The removable tail of a drone plugs into a carbon sleeve in the fuselage. A ring holds the sleeve's rear end; this part holds the front end, 100 mm further forward.

In mm, with x from the middle plane and z up from the ground: the sleeve is 16 in diameter at x 0, z 114. Two carbon longerons of 8 pass at x ±56.2, z 86. They come in from the sides with the fuselage halves. The foam walls' inner faces are near x ±55.5 at z 98, ±51 at z 114 and ±42 at z 127, and may be slotted 5 deep. A foam sill begins at z 123. Servo leads pass at x −23, z 88, and an aerial lead at x 25, z 97. Leave the space below z 70 free.

A 20 N load on the tail becomes 50 N here, up or down. Dry, below 50 °C; 50 a year.

All the forces lie in the plane of the part, where even thin plywood is stiff. I cut it by laser from 3 mm sheet and glue it to sleeve, longerons and foam.

Each longeron takes 25 N at 56 mm from the middle, so the centre carries 1,400 N·mm. Below the sleeve the wood is 34 mm high there, which gives 1,400 / 573 = 2.4 MPa.

The sleeve's hole is 16.3 mm, with room for glue. The longerons enter notches 8.3 mm high that open to the sides, so the halves can close over the former. Its edges follow the fuselage, 3 to 5 mm into the walls, and its top sits 4 mm deep in the sill.

Two windows of 26 × 24 mm let the leads through. They leave an upright web 28 mm wide under the sleeve and about 11 mm beside each notch. The lower edge stays at z 72.

The part in CadQuery (millimetres):

```python
"""Tail former. Holds the front end of the tail tube's sleeve, on the two longerons."""

import cadquery as cq

SIDES = (1, -1)  # right, left
BOND = 0.3  # glue gap on a diameter or a width
PLY = 3
LONGERON_D = 8
LONGERONS = [((93, 100, 106), (89.5, -230, 106)), ((90, -200, 86), (46, -657, 86))]
TAIL_FORMER = (-551, PLY, [(59.5, 72), (60.5, 98), (56, 114), (47, 127)])
TAIL_TUBE_Z = 114
TAIL_SLEEVE_D = 16


def plate_outline(outline):
    """A plate's outline from its right-hand corners."""
    points = outline + [(-x, y) for x, y in outline[::-1]]
    return cq.Workplane("XY").polyline(points).close()


def longeron_at(ends, y):
    """The longeron's x and z at y."""
    (x0, y0, z), (x1, y1, _) = ends
    return x0 + (x1 - x0) * (y - y0) / (y1 - y0), z


def longeron_notches(ends, former):
    """Open toward the wall."""
    x, z = longeron_at(ends, former[0])
    width = LONGERON_D + BOND
    return (
        cq.Workplane("XY")
        .pushPoints([(s * (x + 9.5), z) for s in SIDES])
        .slot2D(20 + width, width)
        .extrude(former[1])
    )


sleeve_hole = cq.Workplane("XY").center(0, TAIL_TUBE_Z).circle((TAIL_SLEEVE_D + BOND) / 2).extrude(TAIL_FORMER[1])

windows = (
    cq.Workplane("XY")
    .pushPoints([(-27, 93), (27, 93)])
    .rect(26, 24)
    .extrude(TAIL_FORMER[1])
    .edges("|Z")
    .fillet(8)
)

former = (
    plate_outline(TAIL_FORMER[2])
    .extrude(TAIL_FORMER[1])
    .cut(longeron_notches(LONGERONS[1], TAIL_FORMER))
    .cut(sleeve_hole)
    .cut(windows)
)

result = former
```
